- Lower side member of a welded stand on wheels; it ties a front leg to a rear leg and carries one front castor.
- It fits between two legs of 40 mm square tube, 540 mm apart, and is welded to them.
- The castor screws into an M12 weld nut on a 100 x 40 x 4 mm plate, which is welded under the rail. The nut stands on top of the plate: 10 mm high, 22 mm across its corners. The castor's stem ends 21 mm above the rail's underside.
- Castor axis: 75 mm from the front leg's rear face, on the rail's centreline.
- A foot rail, 30 mm high, is welded to the inner side.
- Castor load: up to 800 N upwards, at a swivelling wheel that trails 25 mm from the castor's axis.
- Yearly need: 600.

The nut and stem stand up to 21 mm above the plate, so the rail must be hollow and open below at that point. A 40 x 40 x 2 mm tube matches the legs and has 36 mm of height inside.

One 24 mm hole in the lower wall, 195 mm forward of the middle, clears the nut's 22 mm corners by 1 mm all round. The plate then lies flat on the tube and can be welded round its edge.

The hole sits where the castor bends the rail most. With the wheel trailing to the rear, the load acts 100 mm from the front leg, and the moment just behind the castor's axis is 800 x 100 x 465 / 540 = 69 N m. Without counting the plate's help, the section left there has a modulus of about 2120 mm3, which gives 33 MPa.

The tube is sawn to 540 mm, drilled, welded in the stand's jig and powder coated. The side walls stay whole, so the foot rail can be welded on without another hole.

The model, in CadQuery:

```python
"""Low side rail, centred on the origin: X runs to the rear, Z up.

CASTOR_Y counts from the front face of the front leg.
"""

import cadquery as cq

DEPTH = 620
TUBE, TUBE_WALL, TUBE_R = 40, 2, 3
CASTOR_Y = 115
CASTOR_NUT_HOLE = 24


def box_tube(w, h, length):
    bore = (
        cq.Workplane("XY")
        .box(length, w - 2 * TUBE_WALL, h - 2 * TUBE_WALL)
        .edges("|X")
        .fillet(TUBE_R - TUBE_WALL)
    )
    return cq.Workplane("XY").box(length, w, h).edges("|X").fillet(TUBE_R).cut(bore)


castor_hole = (
    cq.Workplane("XY", origin=(CASTOR_Y - DEPTH / 2, 0, -TUBE / 2))
    .circle(CASTOR_NUT_HOLE / 2)
    .extrude(TUBE / 2)
)

rail = box_tube(TUBE, TUBE, DEPTH - 2 * TUBE).cut(castor_hole)

result = rail
```
